A caster's wheel, brake pedal and brake springs share one axle, and an M8 bolt with a lock nut, run to 10 N m, holds it all. We need the part round the bolt that lets the nut be fully tight while wheel and pedal stay free.

Measure from the inner face of the far fork leg, which has an 8.4 mm hole. Next come the wheel (12.3 mm bore), the near leg (inner face at 29.4 mm, 2.3 mm thick, 12.2 mm hole) and the pedal (2 mm thick, 12.2 mm hole), which needs 0.1 mm of end play. Then come a 1.6 mm thrust washer (10.5 mm bore), which must not press on the pedal until the brake is worked, and disc springs (10.2 mm bore), to be held at 3.75 mm by the nut. The spring force is 1,200 N.

The wheel loads it with 780 N between the legs. Yearly quantity 200,000.

The nut should stop on this part and on nothing else, so its lengths do the setting. A step for the washer comes at 29.4 + 2.3 + 2 + 0.1 = 33.8 mm. The end for the nut comes 1.6 + 3.75 mm later, at 39.15 mm. Tightening the nut then cannot change the pedal's play or the springs' preload.

It is turned and parted from drawn S355 tube, since turning holds both lengths in one setting, and is zinc plated. The main body is 12 mm across, which suits the wheel, near leg and pedal. The spigot is 10 mm for washer and springs, and the 8.2 mm bore clears the bolt. A 0.3 mm chamfer leads the far end in.

The spigot is the weak section. Tightening gives up to about 6,250 N on 25.7 mm², or 243 MPa, below the steel's 355. The wheel bends the body at 780 × 29.4 / 4 / 133 mm³ = 43 MPa at most.

CAD program (CadQuery, mm):

```python
"""Axle sleeve."""

import cadquery as cq

SHEET = 2.3  # thickness of each fork leg
LEG_Y = 17
SLEEVE_D, SPIGOT_D, SLEEVE_BORE, SLEEVE_CHAMFER = 12, 10, 8.2, 0.3
WASHER_T = 1.6
SPRINGS = 3
SPRING_H = 1.25
PEDAL_T = 2
PEDAL_PLAY = 0.05
INSIDE_Y = LEG_Y - SHEET
PEDAL_Y = -LEG_Y - PEDAL_PLAY
WASHER_Y = PEDAL_Y - PEDAL_T - PEDAL_PLAY
SPRING_Y = WASHER_Y - WASHER_T
NUT_Y = SPRING_Y - SPRINGS * SPRING_H
SLEEVE_STEP, SLEEVE_L = INSIDE_Y - WASHER_Y, INSIDE_Y - NUT_Y

result = (
    cq.Workplane("XY")
    .circle(SLEEVE_D / 2)
    .extrude(SLEEVE_STEP)
    .faces("<Z")
    .edges()
    .chamfer(SLEEVE_CHAMFER)
    .faces(">Z")
    .workplane()
    .circle(SPIGOT_D / 2)
    .extrude(SLEEVE_L - SLEEVE_STEP)
    .faces(">Z")
    .workplane()
    .hole(SLEEVE_BORE)
)
```
